Air is let into an evacuated glass condenser by unscrewing a cap half a turn. The cap turns on a GL18 neck (pitch 3 mm, 16 mm of thread, 12 mm bore) and must press and lift a soft stopper, 13.2 mm across, whose cone closes the bore. With the neck's rim as datum, the stopper's flat top lies 9 mm above it, tapped M3 in the middle for a countersunk screw from outside. Full vacuum pulls the stopper down with about 11 N, solvent vapour can reach the cap while it vents, and 3,000 are needed each year.

At 3 mm pitch, half a turn lifts the stopper 1.5 mm, so the cap needs no other mechanism than its thread. It does need a way in for the air. The stopper hangs in a threaded chamber, about 16 mm across the crests, which leaves a gap of about 1.4 mm round it. A 2 mm hole in the top, 7.8 mm off centre, opens into that gap.

The cap is injection-moulded in PPS with 40% glass, which withstands the vapour; the GL18 thread needs an unscrewing core. A plain chamber, 17.8 mm across, would trap that core: its end would be nearly 2 mm wider than the thread's crests, and this stiff plastic won't stretch over it. So the thread runs on through the chamber, 9 mm further up to the top, and the whole core screws out. The crests still leave at least 1.2 mm of the air hole's width open. The skirt covers 14 mm of the neck. The top is 3 mm thick and lies flat on the stopper, with a countersunk hole in the middle so that the M3 screw ends flush.

Outside, the skirt is 28 mm across. Twelve grooves, up to 1.8 mm deep, let wet fingers turn it and still leave about 3 mm of wall.

The part in CadQuery (millimetres):

```python
"""Vent cap. GL18 cap, about the neck's rim."""

from math import radians, tan
import cadquery as cq


def slope(length, angle):
    return length * tan(radians(angle))


GL18 = 18


def flutes(count, r, d, depth, z0, z1):
    """Finger grooves round a grip of radius r, opening toward z1."""
    h = z1 - z0
    groove = cq.Solid.makeCone(d / 2, d / 2 + slope(h, 1), h)
    return (
        cq.Workplane("XY", origin=(0, 0, z0))
        .polarArray(r + d / 2 - depth, 180 / count, 360, count)
        .eachpoint(lambda loc: groove.moved(loc), True)
    )


cap = (
    cq.Workplane("XZ")
    .polyline([(GL18 / 2, -14), (14, -14), (13.8, -2), (13, -2), (12.7, 12), (3.4, 12), (1.7, 10.3), (1.8, 9),
               (GL18 / 2, 9)])  # the thread runs right up to the top, so that its core screws out
    .close()
    .revolve(360, (0, 0, 0), (0, 1, 0))
    .edges(">Z")
    .edges(cq.selectors.RadiusNthSelector(-1))
    .fillet(1.5)
)
cap = cap.cut(flutes(12, 14, 5, 1.8, -14, 12))
cap = cap.cut(cq.Workplane("XY", origin=(0, 7.8, 9)).circle(2 / 2).extrude(3))  # air inlet

result = cap
```
